This part carries a brace's wrist plate on the patient's wrist and sets its angle to the arm. Datum: the wrist pivot's axis, where it meets the plate's inner face; distances run back toward the elbow. The forearm's centre line lies 56 mm under the datum and closes on the plate by 6° toward the elbow. The wrist is 56 mm across, and 3 mm of foam goes between; the foam's face should have a radius of about 42 mm.

The plate is 34 mm wide. Two M5 screws arrive at 58.5 mm, 8 mm each side of centre, and reach 6 mm in; their metal sleeves end 1 mm short of the plate's face. A 25 mm strap crosses between plate and part, centred at 63 mm, in a channel 26 mm wide. Keep 35 mm behind the pivot free for the moving hand piece.

Worst load: 100 N across the arm, acting on the pivot's axis, 92 mm outside the plate's inner face. Low weight matters. We build five a year.

The slope decides the shape. At 37 mm behind the pivot the arm's centre is 56 - 37 tan 6° = 52.1 mm from the plate. Less 28 mm of wrist and 3 mm of foam, 21.1 mm of block remains. At the rear end, 81 mm back, it is 16.5 mm. So a 45 mm radius hollow is milled at 6° into a PA6 block 44 mm long, 34 wide and 23 high.

The side load makes 100 x 0.092 = 9.2 N m. If one screw held it all, 24.5 mm from the far edge, it would pull 376 N. Round a heat-set insert 7.1 mm across and 5.7 long, that is about 3 MPa of shear in the nylon. The load also acts 58.5 mm ahead of the screws, and twists the plate on the block with 100 x 0.0585 = 5.85 N m. Over the 16 mm between the screws that is 366 N sideways on each insert, or about 9 MPa of pressure on the nylon beside it. Moist PA6 yields at about 40 MPa, so both hold.

Two wells, 14 and 16 mm deep, save nearly 10 g. They follow the slope in steps, so at least about 3 mm of floor stays under each. The solid bar between them holds both inserts.

The model, in CadQuery:

```python
"""Wrist saddle."""

import math
import cadquery as cq

PLATE_T = 9
EDGE = 0.5
LEAD = 0.3
WRIST_W = 34
INSERT_M5, INSERT_LEN, INSERT_HOLE = 6.4, 5.7, 8  # hole, length under the head, and depth if blind; the knurl of 7.1 melts into the wall
WRIST_WELLS = [(-76, -65, 26), (-52.5, -41, 26)]
WELL_R, WELL_FLOOR = 3.2, 3
WRIST_SCREWS = [(-58.5, y) for y in (-8, 8)]
WRIST_TOE, WRIST_OUT, WRIST_BORE = 6, 65, 56  # degrees; from the axis to the plate's outer face at the pivot; across the wrist
PAD_T = 3
SADDLE_R = 2
WRIST_FRONT = -37
WRIST_FLOOR = WRIST_OUT - PLATE_T - PAD_T - WRIST_BORE / 2 + WRIST_FRONT * math.tan(math.radians(WRIST_TOE))
WRIST_CUFF = dict(x0=-81, x1=WRIST_FRONT, wide=WRIST_W, high=23, hollow=45, floor=WRIST_FLOOR, slope=WRIST_TOE, screws=WRIST_SCREWS)


def drill_point(d):
    return d / 2 / math.tan(math.radians(59))


def turned(points):
    """Turned piece from its half section (radius, z)."""
    return cq.Workplane("XZ").polyline(points).close().revolve(360, (0, 0), (0, 1))


def entered(d, depth):
    """A drilled hole from z = 0 down, with its point and a lead-in at its mouth."""
    return turned([(0, 0), (d / 2 + LEAD, 0), (d / 2, -LEAD), (d / 2, -depth), (0, -depth - drill_point(d))])


def bar_outline(x0, x1, width, radius):
    return cq.Sketch().push([((x0 + x1) / 2, 0)]).rect(x1 - x0, width).reset().vertices().fillet(radius).reset()


def hollow_axis(cuff):
    """X runs along the hollow's axis, from the saddle's front end."""
    return cq.Location((cuff["x1"], 0, -cuff["floor"]), (0, 1, 0), cuff["slope"]) * cq.Location((0, 0, -cuff["hollow"]))


def floor_at(cuff, x):
    return cuff["floor"] + (x - cuff["x1"]) * math.tan(math.radians(cuff["slope"]))


def insert_depth(cuff):
    """Blind in a high saddle, through a low one."""
    return INSERT_HOLE if cuff["high"] > 2 * INSERT_LEN else cuff["high"]


def well_depth(cuff, well):
    return round(floor_at(cuff, well[0]) - WELL_FLOOR)


def saddle_outline(cuff):
    return bar_outline(cuff["x0"], cuff["x1"], cuff["wide"], SADDLE_R)


cuff = WRIST_CUFF
wells = WRIST_WELLS

block = (
    cq.Workplane("XY")
    .placeSketch(saddle_outline(cuff))
    .extrude(-cuff["high"])
    .faces(">Z")
    .edges()
    .chamfer(EDGE)  # the strap is pulled over it
)

hollow = cq.Workplane("YZ").circle(cuff["hollow"]).extrude(1.5 * (cuff["x1"] - cuff["x0"]), both=True)
block = block.cut(cq.Workplane(obj=hollow.val().moved(hollow_axis(cuff))))

for x, y in cuff["screws"]:
    block = block.cut(entered(INSERT_M5, insert_depth(cuff)).translate((x, y, 0)))

for well in wells:
    block = block.cut(cq.Workplane("XY").placeSketch(bar_outline(*well, WELL_R)).extrude(-well_depth(cuff, well)))

result = block
```
